Wanted, 20,000 times a year: the part that gives water-based cleaner about 3 m of head in a washer pump, at 3,000 rpm in whichever direction the motor happens to start. Heights are from the chamber's floor and centred on the shaft: the chamber is 56 mm across and 17 mm high and opens above into the rotor's well, 21.6 mm across, cleaner enters through eight 6 mm holes on a 21 mm circle in the floor, and leaves by a 13.4 mm side bore centred at 9.5 mm. The part rests on a 9 mm thrust washer at 2.8 mm and turns loosely on the rotor's neck, which widens from 6.8 mm there to 7.2 mm at 18.4 mm, where a collar begins; a rotor tooth, 40 degrees wide and extending 9.2 mm from the axis, reaches down to 12.4 mm and drives it with about 0.07 N m after at least 270 degrees of free travel.

Head sets the diameter. At 50 mm the tip runs at 3.14 x 0.05 x 50 = 7.9 m/s, worth v²/2g = 3.1 m before losses, with 3 mm left to the chamber's wall.

- **Vanes.** Six straight radial vanes pump alike both ways. They are 12 mm high, to face the outlet, and 1.8 mm thick at the base. If the torque acted wholly at the tips, each would take 0.07 / 0.025 / 6 = 0.47 N. At the hub that gives 0.47 x 19 / 3.9 = 2.3 MPa, little for acetal.
- **Hub.** At 12 mm across it stays inside the ring of inlet holes.
- **Drive.** A tooth 40 degrees wide rises to 18 mm and overlaps the rotor's by 5.6 mm. Together they leave 280 degrees free. The vanes are cut away above 12 mm over a 20.6 mm circle, so that the rotor's tooth can sweep round.
- **Moulding.** There are no cover discs, so two mould halves form it without slides. Acetal takes up little water and slides well on the thrust washer.

CAD program (FreeCAD, mm):

```python
"""Impeller."""

import math

import FreeCAD as App
import Part
from FreeCAD import Vector

DRAFT = 0.7
SLEEVE_D = 7.2
ROTOR_Z = 2.9
DOG = 40
DOG_D = 18.6
DOG_Z = 12
DOG_TOP = 18
IMPELLER_D, VANES, VANE_T, VANE_H, HUB_D = 50, 6, 1.8, 12, 12

ORIGIN = Vector(0, 0, 0)
X = Vector(1, 0, 0)
Z = Vector(0, 0, 1)


def inset(height):
    """How far a drafted wall leans in over height."""
    return abs(height) * math.tan(math.radians(DRAFT))


def boss(d, z, height):
    """A drafted round boss that narrows away from z."""
    return Part.makeCone(d / 2, d / 2 - inset(height), abs(height), Vector(0, 0, z), Vector(0, 0, height))


def vane_bar(angle):
    """Two opposite vanes in one drafted bar."""
    x, y, i = IMPELLER_D / 2, VANE_T / 2, inset(VANE_H)
    # The wedge narrows along y, so stand it up
    bar = Part.makeWedge(-x, 0, -y, -y + i, -x + i, x, VANE_H, y, y - i, x - i)
    bar.rotate(ORIGIN, X, 90)
    bar.rotate(ORIGIN, Z, angle)
    bar.translate(Vector(0, 0, ROTOR_Z))
    return bar


def dog(start):
    """A drive tooth, DOG degrees wide, with drafted sides."""
    height = DOG_TOP - ROTOR_Z
    tooth = boss(DOG_D, ROTOR_Z, height)
    # Each box keeps the material on the inner side of one flank
    for y, lean, angle in ((0, -DRAFT, start), (-DOG_D, DRAFT, start + DOG)):
        side = Part.makeBox(2 * DOG_D, DOG_D, height + 4, Vector(-DOG_D, y, -2))
        side.rotate(ORIGIN, X, lean)
        side.rotate(ORIGIN, Z, angle)
        side.translate(Vector(0, 0, ROTOR_Z))
        tooth = tooth.common(side)
    return tooth


bars = [vane_bar(i * 360 / VANES) for i in range(VANES // 2)]
vanes = bars[0].multiFuse(bars[1:])
vanes = vanes.cut(Part.makeCylinder((DOG_D + 2) / 2, 10, Vector(0, 0, DOG_Z)))

hub = boss(HUB_D, ROTOR_Z, DOG_Z - ROTOR_Z)
impeller = vanes.fuse(hub).removeSplitter()
impeller = impeller.fuse(dog(DOG)).removeSplitter()
impeller = impeller.cut(boss(SLEEVE_D + 0.5, DOG_TOP, ROTOR_Z - DOG_TOP))

result = impeller.removeSplitter()
Part.show(result)
```
